Electricians open this cover to wire a motor drive, then close it over live terminals.
- Datum: centre of the housing, z 0 at the seam with the shell, z forward, mm.
- The shell is 123.9 × 184.9 outside, with 10.5 rebates at the corners that stay clear for a screwdriver. Its wall is 2.5, thinned to 1.15 for the first 2.2 behind the seam.
- The fixed cover above ends at y −25.35, with its face at z 21.5 near the sides, bowed to 24.5 in the middle; the two faces should run on.
- Each side wall of the shell has two windows, 9 wide, at y −30.5 and y −67.5. Their front edges are at z −7. At each window the wall stays thinned to 1.15 back to z −11, over a width of 10, which leaves room for a hook's arm.
- A sliding cable plate ends at z −2.1, and this cover must keep it in its grooves.
- It opens with bare hands at 30 N or less, and stays shut otherwise.
- No 12.5 mm probe may enter. Air reaches 40 °C.
- Yearly need: 30,000.

Four windows are on offer, but fingers can work only two latches at once. I make the lower pair true latches with barbs of 1.1. The upper pair are detents of 0.55, sloped on both sides, which let go when the cover is pulled.

Each latch is a tongue of the side wall, 9 wide, freed by two slits that run to 14.5 above the seam. A notch at the seam shows where to press. A rib about 1 mm behind the tongue ends its travel before it is overbent. The force is to be tested.

Flame-retardant PC-ABS gives the spring and the insulation, and moulding forms the latches with the cover, so there are no loose parts. Each side needs a slide for its barbs. A lip 2 deep fits inside the shell's thinned wall and stops 0.1 short of the cable plate, so the plate cannot slide out.

CAD program (build123d, mm):

```python
"""Terminal cover.

Here z counts from the back of the drive: its base meets the shell at z 78, and the shell meets this cover at z 128.5, the brief's z 0.
"""

from functools import cache
from math import radians, tan
from build123d import *

WIDTH, HEIGHT = 123, 184  # at the seam of base and shell; the draft adds to both
REBATE, CORNER_R, REBATE_R = 10.5, 3.5, 4  # corner rebates let a screwdriver reach the ears
WALL, RIB, DRAFT = 2.5, 1.6, 0.5
SLOPE = tan(radians(DRAFT))
LIP = 1.2
LIP_H = 2
BARB, LATCH_BARB, DETENT, NOSE, LEAD_IN, SLACK = 0.75, 1.1, 0.55, 3, 1.5, 0.2  # snap hooks
BASE_Z, SHELL_Z, FRONT_Z = 78, 128.5, 150
SIDE_HOOK_Y, LATCH_Y, SIDE_HOOK_W, SIDE_CATCH_Z = -30.5, -67.5, 9, 121.5
LATCH_ROOT_Z, LATCH_NOTCH, SLIT = 143, 3, 1.6
LATCH_STOP, LATCH_TRAVEL = (6, RIB), 1
COVER_STEP, COVER_T, SEAM_Y, SEAM_GAP = 0.7, 3.5, -25.5, 0.3
PANEL_X, PANEL_WAIST_X, PANEL_FOOT_X = 50.5, 47.7, 44.2
PANEL_FOOT_Y, PANEL_TIP_Y, PANEL_R, CROWN = -72, -76, 12, 3
MOAT_X, MOAT_TOP_Y, MOAT_FOOT_Y, MOAT_TIP_Y, MOAT_DEPTH, MOAT_BANK = 56.5, 77.5, -80, -86.5, 1.7, 58
EDGE_R = 1
OVER_Z = FRONT_Z + CROWN + 1


def skin(z):
    """Inset of the drafted outer face of base and shell at depth z."""
    return -abs(z - BASE_Z) * SLOPE


def pad(sketch, z0, z1, mode=Mode.ADD, draft=DRAFT, plane=Plane.XY):
    """Extrudes a sketch from z0 to z1 over a plane, narrowing by the draft."""
    start = Plane(plane.offset(z0).origin, z_dir=plane.z_dir * (z1 - z0))
    prisms = extrude(plane.offset(z0) * sketch, abs(z1 - z0), dir=start.z_dir, mode=Mode.PRIVATE).solids()
    add([p.draft(p.faces() - p.faces().filter_by(plane), start, draft) if draft else p for p in prisms], mode=mode)


def pocket(sketch, z0, z1, draft=DRAFT, plane=Plane.XY):
    return pad(sketch, z0, z1, Mode.SUBTRACT, draft, plane)


def rects(size, *places, r=0, grow=0):
    """Sketch of like rectangles."""
    w, h = (s + 2 * grow for s in size)
    with BuildSketch() as sketch, Locations(*places or [(0, 0)]):
        RectangleRounded(w, h, r + grow) if r else Rectangle(w, h)
    return sketch.sketch


def band(width, y0, y1, r=0):
    return rects((width, y1 - y0), (0, (y0 + y1) / 2), r=r)


def outline(inset):
    """Section of the housing: a rectangle with a rebate at each corner."""
    w, h = WIDTH - 2 * inset, HEIGHT - 2 * inset
    with BuildSketch() as sketch:
        Rectangle(w, h - 2 * REBATE)
        Rectangle(w - 2 * REBATE, h)
        corners = sketch.vertices().sort_by_distance((0, 0, 0))
        fillet(corners[4:], CORNER_R - inset)
        fillet(sketch.vertices().sort_by_distance((0, 0, 0))[:4], REBATE_R + inset)
    return sketch.sketch


HOOK_FACE = WIDTH / 2 - skin(SHELL_Z) - WALL + LIP


@cache
def hook(reach, width, thick=LIP, barb=BARB, eased=False):
    """Snap hook: an arm along z behind x = 0, whose barb catches an edge at z = reach. Eased to 45 degrees, it lets go under a pull."""
    root, crest = (reach - 0.4, reach + barb) if eased else (reach + SLACK,) * 2
    tip, half = reach + NOSE, width / 2
    with BuildPart() as part:
        pad(rects((thick, width), (-thick / 2, 0)), 0, tip)
        with BuildSketch(Plane.XZ):
            Polygon((-0.4, root), (barb, crest), (barb, tip), (-0.4, tip), align=None)
        extrude(amount=half - 0.3, both=True)
        # A ramp and two chamfers lead it in
        with BuildSketch(Plane.XZ):
            Polygon((barb, crest + 0.5), (barb, tip), (-0.45, tip), align=None)
        extrude(amount=width, both=True, mode=Mode.SUBTRACT)
        with BuildSketch(Plane.YZ), Locations((-half, tip), (half, tip)):
            RegularPolygon(LEAD_IN, 4)
        extrude(amount=thick + barb, both=True, mode=Mode.SUBTRACT)
    return part.part


def shield(top, side, foot, tip, r, waist=None):
    """A U-shaped field on the front: its sides run down to the foot corners, and an arc through the tip joins them."""
    with BuildSketch() as sketch:
        with BuildLine():
            for i in (-1, 1):
                ends = (i * side, top), (i * foot[0], foot[1])
                ThreePointArc(ends[0], (i * waist, SEAM_Y), ends[1]) if waist else Line(*ends)
            ThreePointArc((-foot[0], foot[1]), (0, tip), foot)
            Line((-side, top), (side, top))
        make_face()
        fillet(sketch.vertices().sort_by(Axis.Y)[:2 if waist else 4], r)
    return sketch.sketch


def panel(inset=0):
    return shield(HEIGHT / 2 + 2, PANEL_X - inset, (PANEL_FOOT_X - inset, PANEL_FOOT_Y + inset), PANEL_TIP_Y + inset, PANEL_R - inset, PANEL_WAIST_X - inset)


def cover_body(inset, z0, sunk):
    """Both covers as one solid: a frame, a moat and the crowned panel. With an inset and sunk faces it is the room inside them."""
    edge_z, half = FRONT_Z - 0.7 * sunk, PANEL_X + 3
    with BuildPart() as crown:
        with BuildSketch(Plane.XZ):
            with BuildLine():
                ThreePointArc((-half, edge_z), (0, edge_z + CROWN), (half, edge_z))
                Polyline((half, edge_z), (half, z0), (-half, z0), (-half, edge_z))
            make_face()
        extrude(amount=HEIGHT, both=True)
        pad(panel(0.7 * sunk), FRONT_Z - sunk - 2, OVER_Z, Mode.INTERSECT, 3)
        pad(outline(inset), z0, OVER_Z, Mode.INTERSECT)
        if not sunk:
            fillet(crown.faces().sort_by(Axis.Z)[-1].edges(), EDGE_R)
    with BuildPart() as part:
        pad(outline(inset), z0, FRONT_Z - sunk)
        if not sunk:
            fillet(part.edges().group_by(Axis.Z)[-1], EDGE_R)
            pocket(shield(MOAT_TOP_Y, MOAT_X, (MOAT_X - 1, MOAT_FOOT_Y), MOAT_TIP_Y, 3.5), FRONT_Z, FRONT_Z - MOAT_DEPTH, MOAT_BANK)
        add(crown.part)
    return part.part


@cache
def covers():
    """The front before it is divided into upper cover and terminal cover."""
    inner = skin(SHELL_Z) + WALL
    with BuildPart() as part:
        add(cover_body(-COVER_STEP, SHELL_Z, 0))
        pad(outline(inner - LIP), SHELL_Z, SHELL_Z - LIP_H)
        add(cover_body(inner - LIP_H * SLOPE, SHELL_Z - LIP_H, COVER_T), mode=Mode.SUBTRACT)
    return part.part


def latch_cuts():
    """The two slits and the nail notch that make a press latch of the right wall."""
    slits = [(LATCH_Y + i * (SIDE_HOOK_W + SLIT) / 2, LATCH_ROOT_Z - 10) for i in (-1, 1)]
    with BuildPart() as part:
        pad(rects((SLIT, 20), *slits), WIDTH / 2 + 2, WIDTH / 2 - 3, draft=0, plane=Plane.YZ)
        pad(rects((SIDE_HOOK_W, 2 * LATCH_NOTCH), (LATCH_Y, SHELL_Z)), WIDTH / 2 + 2, HOOK_FACE, draft=0, plane=Plane.YZ)
    return part.part


def below_seam():
    with BuildPart() as part:
        pad(band(2 * WIDTH, -HEIGHT, SEAM_Y - SEAM_GAP / 2), SHELL_Z - LIP_H, OVER_Z)
    return part.part


with BuildPart() as part:
    add(covers())
    add(below_seam(), mode=Mode.INTERSECT)
    for y, barb, eased in (SIDE_HOOK_Y, DETENT, True), (LATCH_Y, LATCH_BARB, False):
        with Locations(Pos(0, y, SHELL_Z) * Rot(X=180)), PolarLocations(HOOK_FACE, 2):
            add(hook(SHELL_Z - SIDE_CATCH_Z, SIDE_HOOK_W, LIP, barb, eased))
    add([latch_cuts(), latch_cuts().mirror(Plane.YZ)], mode=Mode.SUBTRACT)
    # A rib behind each latch ends its travel
    stops = [(i * (HOOK_FACE - LIP - LATCH_TRAVEL - LATCH_STOP[0] / 2), LATCH_Y) for i in (-1, 1)]
    pad(rects(LATCH_STOP, *stops), FRONT_Z - COVER_T, SHELL_Z - LIP_H)

result = part.part
```
